This link joins a robot's shoulder to its elbow; both axes are upright and 300 mm apart. Measure x from the shoulder axis and heights from the lower face of the elbow bearing.

**Shoulder:** the link hangs from a 64 mm steel flange with four M5 threads on a 50 mm circle, and must come off from below. Cables come down the flange's 13 mm bore. An 8 mm stop pin must stand 12 mm above the flange face, 40 mm behind the axis.

**Elbow:** a 30 x 47 x 13 mm bearing, its outer ring clamped from above. The forearm's 8 mm pin, at 40 mm radius, reaches height 2 and must stop at ±165° from the shoulder's direction. The forearm passes 5 mm below the bearing, and the 64 mm flange that carries it turns 4 mm below.

**Motor:** 27 mm high, on two M4 ears at x = 173.7, y = ±27, height 29. Its belt runs to a 62.5 mm wheel on the elbow axis, at heights 18 to 27.

**Lid and cable:** a 3 mm lid closes the top, with four M3 screws at x = 40 and 260, y = ±49. A clip for a 5 mm cable sits on an M4 thread at x = 255, y = -9.5, height 26.5.

**Worst load:** 130 N up and 57 N m at the elbow, when the gripper lands on something. Stay within 70 mm height and 120 mm width. 60 a year.

At 60 a year I mill it from a 6061 block; a casting pattern wouldn't pay. It is an open tub, 104 mm wide and 60 mm high, with 6 mm walls and a 4 mm floor. With the arm straight, the moment near the shoulder is 57 + 130 x 0.27 = 92 N m. The U section has about 407,000 mm⁴, so the stress is only 9 MPa. With the forearm at right angles, the 57 N m twists the open tub instead. Counting on neither the lid nor the stiff ends, its torsion constant is (104 x 4³ + 2 x 56 x 6³) / 3 = 10,300 mm⁴, and the shear in the walls 57,000 x 6 / 10,300 = 33 MPa. That is the higher stress, but 6061-T6 yields in shear only at about 160 MPa.

The shoulder end stays solid, to seat the flange and hold the pressed stop pin 16 mm deep. Its four screws enter through deep counterbores from below and clamp 10.5 mm of metal. A channel in the top leads the cables into the tub.

Round the elbow the floor is 16 mm thick. The bearing is pressed into a 47 mm bore on a 3 mm ledge, with M4 threads round it for a retaining ring. As drawn, the seat is 13 mm deep, just the bearing's width, and a stock bearing may be up to 0.12 mm narrower, so the retaining ring may not press on it. Before it is made, the floor round the bore must come down from 16 to 15.8 mm, which leaves the bearing 0.08 to 0.2 mm proud. An arc groove in the underside, 8.5 mm wide and 5.5 mm deep, takes the forearm's pin, and its ends are the stops. Two posts carry the motor.

The model, in CadQuery:

```python
"""Upper arm. x runs from the shoulder axis; z = 0 is the underside, 3 mm below the lower face of the elbow bearing."""

from math import cos, degrees, radians, sin
import cadquery as cq

ARM_CABLE_D = 5
UPPER_L = 300
LINK_R = 52
UPPER_H = 60
SWING = {"shoulder": 93, "elbow": 165, "wrist": 160}
LINK_WALL, LINK_FLOOR, LEDGE, BOSS_H, PRESS = 6, 4, 3, 16, 0.03
BEARING = (30, 47, 13)
HUB_FLANGE = (64, 6)
HUB_CIRCLE = 50
HUB_GRIP = 10.5
RETAINER_CIRCLE = 57
KEY_WAY = 9.5
PIN, STOP_R, STOP_SEAT, STOP_GROOVE, STOP_ANGLE = (8, 28), 40, 16, (8.5, 5.5), {"shoulder": 180, "elbow": 180, "wrist": 45}
LONG_CENTRES, POST_Y, HIGH_POST, CLIP_POST = 126.3, 27, 32, (45, 29.5)
COARSE = {3: 0.5, 4: 0.7, 5: 0.8, 6: 1, 8: 1.25}
CORE, CLEAR = {3: 2.5, 4: 3.3, 5: 4.2, 6: 5, 8: 6.8}, {3: 3.4, 4: 4.5, 5: 5.5, 6: 6.6}
CABLE_DIP = 10


def boss(d, length, at):
    return cq.Workplane("XY", origin=at).circle(d / 2).extrude(length)


def drill(d, depth):
    """A drill pointing down from the origin; depth reaches to the drill's point."""
    r = d / 2
    wall = depth - 0.6 * r
    point = cq.Solid.makeCone(r, 0, 0.6 * r, cq.Vector(0, 0, -wall), cq.Vector(0, 0, -1))
    return cq.Workplane("XY").circle(r).extrude(-wall).union(cq.Workplane(obj=point))


def tapped(m, length):
    """A tapped hole down from the origin; threads are plain."""
    core = drill(CORE[m], length + 3 * COARSE[m] + 0.3 * CORE[m])
    return core.union(cq.Workplane("XY").circle(m / 2).extrude(-length))


def clip_reach(d):
    """From a cable clip's screw to the middle of its cable."""
    return d / 2 + 7


def stop_groove(joint):
    """The groove for the next link's stop pin, about the joint's axis."""
    half = SWING[joint] - degrees((STOP_GROOVE[0] - PIN[0]) / 2 / STOP_R)
    middle = radians(STOP_ANGLE[joint])
    begin, end = middle - radians(half), middle + radians(half)
    r = STOP_GROOVE[0] / 2

    def polar(radius, angle, ahead=0):
        return radius * cos(angle) - ahead * sin(angle), radius * sin(angle) + ahead * cos(angle)

    return (
        cq.Workplane("XY")
        .moveTo(*polar(STOP_R - r, begin))
        .threePointArc(polar(STOP_R - r, middle), polar(STOP_R - r, end))
        .threePointArc(polar(STOP_R, end, r), polar(STOP_R + r, end))
        .threePointArc(polar(STOP_R + r, middle), polar(STOP_R + r, begin))
        .threePointArc(polar(STOP_R, begin, -r), polar(STOP_R - r, begin))
        .close()
        .extrude(STOP_GROOVE[1])
    )


front, height, post = UPPER_L, UPPER_H, HIGH_POST
inner = LINK_R - LINK_WALL

part = cq.Workplane("XY").center(front / 2, 0).slot2D(front + 2 * LINK_R, 2 * LINK_R).extrude(height)

# the tub's room; the seats of hub and stop pin stay solid
room = (
    cq.Workplane("XY")
    .moveTo(0, -inner)
    .lineTo(front, -inner)
    .threePointArc((front + inner, 0), (front, inner))
    .lineTo(0, inner)
    .close()
    .extrude(height)
    .cut(boss(HUB_FLANGE[0], height, (0, 0, 0)))
    .edges("|Z").edges("<X").fillet(6.5)
)
part = part.cut(room.translate((0, 0, BOSS_H)))

# the floor stays thick round the bearing only
thin = (
    room.intersect(
        cq.Workplane("XY", origin=((front - LINK_R) / 2, 0, 0))
        .rect(front - LINK_R, 2 * LINK_R)
        .extrude(height)
    )
    .edges("|Z").edges(">X").fillet(6.5)
)
part = part.cut(thin.translate((0, 0, LINK_FLOOR)))

post_places = [(front - LONG_CENTRES, s * POST_Y) for s in (-1, 1)]
for x, y in post_places:
    part = part.union(boss(10, post, (x, y, 0)))

part = part.cut(boss(BEARING[1] - 4, BOSS_H, (front, 0, 0)))
part = part.cut(boss(BEARING[1] - PRESS, BOSS_H, (front, 0, LEDGE)))
part = part.cut(stop_groove("elbow").translate((front, 0, 0)))

# cables leave the hub's bore by this way
cable_way = (
    cq.Workplane("XY", origin=((LINK_R - 8) / 2, 0, height - CABLE_DIP))
    .placeSketch(cq.Sketch().rect(LINK_R + 8, 16).vertices().fillet(7.99))
    .extrude(CABLE_DIP)
)
part = part.cut(cable_way)

clip_x, clip_y = front - CLIP_POST[0], -clip_reach(ARM_CABLE_D)
part = part.union(boss(10, CLIP_POST[1] - (CLIP_POST[1] - BOSS_H) + 0, (clip_x, clip_y, 0)).translate((0, 0, 0))) if False else part
clip_top = CLIP_POST[1]
part = part.union(boss(10, clip_top - BOSS_H, (clip_x, clip_y, BOSS_H)))

lid_y = LINK_R - LINK_WALL / 2
for x in (40, front - 40):
    for y in (-lid_y, lid_y):
        part = part.cut(tapped(3, 9).translate((x, y, height)))
for x, y in post_places:
    part = part.cut(tapped(4, 11).translate((x, y, post)))
part = part.cut(drill(PIN[0] - PRESS, STOP_SEAT + 3).translate((-STOP_R, 0, height)))
part = part.cut(tapped(4, 9).translate((clip_x, clip_y, clip_top)))

retainer = RETAINER_CIRCLE / 2 ** 0.5
part = part.faces("<Z").workplane(origin=(front, 0, 0)).rarray(retainer, retainer, 2, 2).hole(4)

# The link is screwed to its hub from below, and comes off without opening the joint.
hub = HUB_CIRCLE / 2 ** 0.5
part = (
    part.faces("<Z").workplane(origin=(0, 0, 0))
    .rarray(hub, hub, 2, 2)
    .cboreHole(CLEAR[5], KEY_WAY, height - HUB_GRIP)
)

result = part
```
